In a servo's gear train, this wheel receives the motor's drive and turns a steel pinion on the same axis. Heights are from the fixed seat on which that pinion rests. The motor's brass pinion has nine teeth, module 0.3, 20°, +0.4 shift, stands 8.25 mm away and spans z −1.55 to 0.55. The steel pinion has 11 teeth of the same module and shift; from z 0 to 1.5 they are turned down to 3.5 mm across, and above that they are full size. The seat is 4.8 mm across down to z −0.9, where a 7 mm boss begins. Fixed parts leave a radius of 7.3 mm; beyond 4.8 mm radius, another gear passes at z 1.15. Tooth load is 9 N at stall, speed 3,640 rpm, in grease. Low mass matters. Annual quantity: 30,000.

The load is small and the speed high, so light metal suits: 7075-T6 aluminium, turned, broached and hobbed. It weighs about a third of the same wheel in steel. Root stress is roughly 9/(1 × 0.3) × 2.5 = 75 MPa.

The centre distance gives 46 teeth, shifted −0.4 to match the motor's pinion, and a tip circle of 14.16 mm. The rim is 1 mm thick and lies from z −0.6 to 0.4, inside the length of the motor's pinion and under the passing gear.

A 1 mm disc would give the steel pinion little hold, so a 7.4 mm hub rises 1.1 mm above the rim. From below, a cup 5.4 mm across and 0.7 mm deep drops over the seat with 0.3 mm a side. The broached bore follows the pinion's teeth with 0.01 mm of play at the flanks, and grips their turned tips by 0.01 mm a side. The teeth carry the torque; the tips centre the wheel. A countersink starts the press.

The model, in build123d:

```python
"""First wheel. Here z = 0 is the rim's underside, 0.6 mm below the seat that the brief measures from."""

import math
from build123d import *

LEAD_IN = 0.3
STAGES = {1: (0.3, 9, 46), 2: (0.3, 11, 49), 3: (0.4, 10, 35), 4: (0.5, 10, 33)}
PRESSURE_ANGLE, SHIFT = 20, 0.4  # pinions are shifted out, wheels in
BACKLASH = {0.3: 0.025, 0.4: 0.015, 0.5: 0.02}  # a gear's share, by module, as hobbed: hardening and plating take some of it
TOPPING = 0.1  # modules taken off the pinions' tips, which keeps their land
WHEEL_B = {1: 1, 2: 1.5, 3: 2.2}
HUB_D, HUB_H, CUP_D, CUP_H = 7.4, {1: 1.1, 2: 4.2}, 5.4, {1: 0.7, 2: 3.5}
STUB_D, STUB_PILOT_D, STUB_GRIP, STUB_PLAY = {1: 3.5, 2: 4.25, 3: 5.3}, {1: 2.7, 2: 3.3, 3: 4.1}, 0.01, 0.01
EDGE = 0.1  # chamfer of the small turned pieces
Z_AXIS = (0, 0, 1)
UP = (Align.CENTER, Align.CENTER, Align.MIN)


def polar(r, degrees):
    return (r * math.cos(math.radians(degrees)), r * math.sin(math.radians(degrees)))


def half_section(points):
    """A closed (r, z) outline to revolve about z."""
    with BuildSketch(Plane.XZ) as section:
        with BuildLine():
            Polyline(points, close=True)
        make_face()
    return section.sketch


def pinion_of(stage):
    return STAGES[stage][0], STAGES[stage][1], SHIFT


def wheel_of(stage):
    return STAGES[stage][0], STAGES[stage][2], -SHIFT


def tip_d(m, teeth, shift):
    return m * (teeth + 2 + 2 * shift - (2 * TOPPING if shift > 0 else 0))


def root_d(m, teeth, shift):
    return m * (teeth - 2.5 + 2 * shift)


def flank_start(m, teeth, shift):
    """Radius at which the involute leaves the rounded root."""
    return max(m * teeth / 2 * math.cos(math.radians(PRESSURE_ANGLE)), root_d(m, teeth, shift) / 2 + 0.15 * m)


def half_tooth(m, teeth, shift, r):
    """Half the angle that an involute tooth takes up at radius r."""
    alpha = math.radians(PRESSURE_ANGLE)
    here = math.acos(min(1, m * teeth / 2 * math.cos(alpha) / r))
    thick = m * (math.pi / 2 + 2 * shift * math.tan(alpha)) - BACKLASH[m]
    return math.degrees(thick / (m * teeth) + math.tan(alpha) - alpha - math.tan(here) + here)


def toothed(m, teeth, shift):
    """Section of a spur gear with a tooth on +x; the tips stand a little proud, since the blank gives them their size."""
    r0, r1, pitch = flank_start(m, teeth, shift), tip_d(m, teeth, shift) / 2 + 0.05 * m, 360 / teeth
    flank = [(r, half_tooth(m, teeth, shift, r)) for r in (r0 + (r1 - r0) * f for f in (0, 0.1, 0.3, 0.6, 1))]
    rise, fall = [polar(r, -a) for r, a in flank], [polar(r, a) for r, a in flank]
    with BuildLine() as tooth:
        Spline(rise)
        Line(rise[-1], fall[-1])
        Spline(fall)
        ThreePointArc(fall[0], polar(root_d(m, teeth, shift) / 2, pitch / 2), polar(r0, pitch - flank[0][1]))
    with BuildSketch() as section:
        make_face([edge.rotate(Axis.Z, k * pitch) for k in range(teeth) for edge in tooth.edges()])
    return section.sketch


def serration(gear):
    """Corners of the broached bore that grips the stub of that gear's pinion."""
    m, teeth, shift = pinion_of(gear + 1)
    r0, r1, corners = flank_start(m, teeth, shift), STUB_D[gear] / 2 - STUB_GRIP, []
    side = [(r, half_tooth(m, teeth, shift, r) + math.degrees(STUB_PLAY / r)) for r in (r0, (r0 + r1) / 2, r1)]
    for k in range(teeth):
        tooth = [(root_d(m, teeth, shift) / 2 + STUB_PLAY, -180 / teeth), *[(r, -a) for r, a in side], (r1, 0), *side[::-1]]
        corners += [polar(r, a + k * 360 / teeth) for r, a in tooth]
    return corners


def wheel_height(gear):
    return WHEEL_B[gear] + HUB_H.get(gear, 0)


def wheel_outline(gear):
    """Outside of a wheel's blank, (r, z) from below."""
    r, b, top = tip_d(*wheel_of(gear)) / 2, WHEEL_B[gear], wheel_height(gear)
    rim = [(r - EDGE, 0), (r, EDGE), (r, b - EDGE), (r - EDGE, b)]
    return rim + ([(HUB_D / 2, b), (HUB_D / 2, top - LEAD_IN), (HUB_D / 2 - LEAD_IN, top)] if gear in HUB_H else [])


def bored(outline, bore, chamfer=EDGE):
    """Closes an outline round a through bore with chamfered mouths."""
    r, low, high = bore / 2, outline[0][1], outline[-1][1]
    return [*outline, (r + chamfer, high), (r, high - chamfer), (r, low + chamfer), (r + chamfer, low)]


def stub_lead_in(gear):
    """The countersink of a wheel's bore, which reaches past the tips of the serration."""
    return (STUB_D[gear] - STUB_PILOT_D[gear]) / 2 + EDGE


gear = 1

with BuildPart() as wheel:
    revolve(half_section(bored(wheel_outline(gear), STUB_PILOT_D[gear], stub_lead_in(gear))), Axis.Z)
    extrude(toothed(*wheel_of(gear)), wheel_height(gear), dir=Z_AXIS, mode=Mode.INTERSECT)
    with BuildSketch():
        Polygon(*serration(gear), align=None)
    extrude(amount=wheel_height(gear), mode=Mode.SUBTRACT)
    if gear in CUP_H:
        Cylinder(CUP_D / 2, CUP_H[gear], align=UP, mode=Mode.SUBTRACT)
        Cone(CUP_D / 2 + EDGE, CUP_D / 2 - EDGE, 2 * EDGE, align=UP, mode=Mode.SUBTRACT)

result = wheel.part
```
